Once a robot's spring balancer is assembled, the opening in the rear of its barrel has to be shut against dirt and fingers.

- Opening: 150 mm wide, in the floor of a round recess 222 mm wide and 8 mm deep.
- Threads: six M12 on a 190 mm circle about the same centre, evenly spaced. A jack uses them during assembly; afterwards they are free for this part, with M12 x 16 screws.
- The springs press on the other end, so this part carries no load.
- The rod moves in and out by 154 mm and changes the air volume inside by about 0.8 litre. The barrel must be able to breathe.
- Factory air with dust and some coolant.
- 400 pieces a year.

With no load to bear, this is a cover and nothing more: a 3 mm disc of S235, cut by laser with all its holes in one go and painted.

Its diameter is 220 mm, 1 mm less all round than the recess. It overlaps the 150 mm opening by 35 mm and lies flat on the machined floor. Six 13.5 mm holes on the 190 mm circle take the M12 screws that the threads ask for. They leave 8 mm of steel to the rim.

A 4 mm hole in the middle lets the air in and out as the rod moves. It is small enough to keep out fingers and larger chips. A gasket would gain nothing, since the barrel has to breathe anyway.

The part in build123d (millimetres):

```python
"""End plate."""

import math
from build123d import *

def polar(radius, angle, at=(0, 0)):
    return at[0] + radius * math.cos(math.radians(angle)), at[1] + radius * math.sin(math.radians(angle))


def bolt_circle(d, count, start=0.0, at=(0, 0), skip=()):
    return tuple(polar(d / 2, start + 360 * k / count, at) for k in range(count) if k not in skip)


PITCH = {3: 0.5, 4: 0.7, 5: 0.8, 6: 1, 8: 1.25, 10: 1.5, 12: 1.75, 14: 1.5, 16: 2, 20: 2.5, 24: 3, 27: 2}  # coarse, but for M14 and M27, which are fine
CLEAR = {3: 3.4, 4: 4.5, 5: 5.5, 6: 6.6, 8: 9, 10: 11, 12: 13.5, 16: 17.5, 20: 22, 24: 25}
DRILL_POINT = 118
SHEET = 3
END_PLATE_D = 220
END_POINTS = bolt_circle(190, 6)
CUT = Mode.SUBTRACT
ACROSS = {"x": Plane.YZ, "y": Plane.XZ, "z": Plane.XY}


def spot(way, level, at=(0, 0)):
    u, v = at
    return Vector({"x": (level, u, v), "y": (u, level, v), "z": (u, v, level)}[way[-1]])


def toward(way):
    return spot(way, -1 if way[0] == "-" else 1)


def stand(way, level, at=(0, 0), angle=0):
    """The place of a piece whose z points that way, and whose x lies at that angle across it."""
    return Plane(spot(way, level, at), spot(way, 0, polar(1, angle)), toward(way)).location


def across(axis, level):
    return ACROSS[axis].offset(-level if axis == "y" else level)


def shape(points, corner=0):
    with BuildSketch(mode=Mode.PRIVATE) as sketch:
        area = sum(a[0] * b[1] - a[1] * b[0] for a, b in zip(points, (*points[1:], points[0])))
        Polygon(*(points if area > 0 else points[::-1]), align=None)
        if corner:
            fillet(sketch.vertices(), corner)
    return sketch.sketch


def discs(d, points=((0, 0),)):
    with BuildSketch(mode=Mode.PRIVATE) as sketch:
        with Locations(*points):
            Circle(d / 2)
    return sketch.sketch


def prism(axis, sketch, start, end, mode=Mode.ADD, taper=0, frame=Location()):
    """Extrudes a sketch along an axis, from one level to another."""
    direction = (frame * Pos(spot(axis, end - start))).position - frame.position
    return extrude(frame * (across(axis, start) * sketch), abs(end - start), dir=direction.normalized(), taper=taper, mode=mode)


def turned(profile, axis="z", at=(0, 0), mode=Mode.ADD):
    """Revolves a profile of (radius, level) about an axis."""
    place = stand("+" + axis, 0, at)
    return revolve(place * (Plane.XZ * shape(profile)), Axis(place.position, toward("+" + axis)), mode=mode)


def pilot_drill(holes):
    """The diameter and full depth of the drill that opens a hole."""
    if holes.kind.startswith("tap"):
        return round(holes.d - PITCH[holes.d] + 0.01, 1), holes.depth + 3 * PITCH[holes.d] * (holes.kind == "tap")
    if holes.kind.startswith("ream"):
        return round(holes.d) - (0.5 if holes.d > 13 else 0.3), holes.depth
    return holes.d, holes.depth


def drill(*sets):
    """Drilled, counterbored, reamed and tapped holes; blind ones end in the drill's point."""
    for holes in sets:
        r, (core, deep) = holes.d / 2, pilot_drill(holes)
        mouth = [(holes.sink[0] / 2, 0), (holes.sink[0] / 2, -holes.sink[1]), (r, -holes.sink[1])] if holes.sink else [(r, 0)]
        point = core / 2 / math.tan(math.radians(DRILL_POINT / 2))
        floor = [(core / 2, -holes.depth), (core / 2, -deep), (0, -deep - point)] if deep > holes.depth else [(core / 2, -deep), (0, -deep - point)] if holes.kind == "ream" else [(0, -deep)]
        tool = turned(((0, 0), *mouth, (r, -holes.depth), *floor), mode=Mode.PRIVATE)
        add([holes.frame * stand(holes.way, holes.level, at) * tool for at in holes.points], mode=CUT)


def flat_piece(sketch, thickness, *cutouts, holes=()):
    with BuildPart() as piece:
        prism("z", sketch, 0, thickness)
        for cutout in cutouts:
            prism("z", cutout, 0, thickness, CUT)
        drill(*holes)
    return piece.part


result = flat_piece(discs(END_PLATE_D), SHEET, discs(CLEAR[12], END_POINTS), discs(4))
```
